- Gives a driven wheel of a robot mower its grip on wet, sloping grass.
- Wheel (datum: its axis and mid-plane): an ASA drum, radius 91 mm at the inner edge and 90.5 at the outer, from 14.5 mm inside to 14.5 mm outside the mid-plane. The drum's wall is 3 mm thick. On the outer face a ring of radius 83 stands out to 17 mm.
- The axle runs 100 mm above the lawn.
- Load: about 40 N on the wheel when climbing, and up to 8 N m of drive torque, both ways.
- Sun, rain, soil, grass sap; also paved paths.
- It must not creep on the wheel or come off.
- 40,000 a year.

Moulding the tyre straight onto the finished wheel saves a fitting step and leaves nothing to creep. TPE grips and can be injected over the plastic drum; it must be a grade made to bond to ASA, since nothing else keeps the tyre from turning on the wheel. The bond has little to do: 8 N m at 91 mm is 88 N, spread over about 16,500 mm², or 0.005 MPa.

The rubber also wraps round both edges of the drum, down to radius 83 outside, flush with the wheel's ring, and to 89 inside. So it is held sideways by shape as well.

The tread lies at radius 96, which leaves 5 mm of rubber on the drum. Lugs 4 mm high bring it to the 100 mm that the axle height asks. There are two rows of 18, staggered by half a pitch, so that one row bites between the other's lugs. Each lug narrows from its root to 3.6 mm at the tip, and its outer end is bevelled.

The mould parts between the two rows, and the lugs draw to either side.

The model, in CadQuery:

```python
"""Tyre."""

import cadquery as cq

THIN = 2.5  # rubber over the drum's edges
DRAFT = 1
WHEEL_W = 34
WHEEL_R, TREAD_R, FELLOE_R, TYRE_BEAD_R = 100, 96, 91, 83
LUGS = 18
LUG_BEVEL = 2


def turned(*profile):
    """A solid of revolution about Z from its radii and heights."""
    return cq.Workplane("XZ").polyline(profile).close().revolve(360, (0, 0, 0), (0, 1, 0))


side, felloe = WHEEL_W / 2, WHEEL_W / 2 - THIN
tyre = turned(
    (TYRE_BEAD_R - 0.1, side),
    (TREAD_R - 2, side),
    (TREAD_R - 0.4, side - 1.6),
    (TREAD_R, 0),
    (TREAD_R - 0.4, 1.6 - side),
    (TREAD_R - 2, -side),
    (FELLOE_R - 2, -side),
    (FELLOE_R - 2, -felloe),
    (FELLOE_R, -felloe),
    (FELLOE_R - 0.5, felloe),
    (TYRE_BEAD_R, felloe),
)

for way, start in ((1, 0), (-1, 180 / LUGS)):  # two staggered rows of lugs
    lug = (
        cq.Workplane("XY")
        .polyline([(TREAD_R - 2, 4.2), (WHEEL_R, 1.8), (WHEEL_R, -1.8), (TREAD_R - 2, -4.2)])
        .close()
        .extrude(way * (side - 0.6), taper=DRAFT)
        .val()
    )
    row = cq.Workplane("XY").polarArray(0, start, 360, LUGS).eachpoint(lambda loc: lug.moved(loc))
    bevel = turned(
        (TREAD_R, way * side),
        (WHEEL_R + 1, way * side),
        (WHEEL_R + 1, way * (side - 1.25 * (LUG_BEVEL + 0.6))),
    )
    tyre = tyre.union(row).cut(bevel)

result = tyre
```
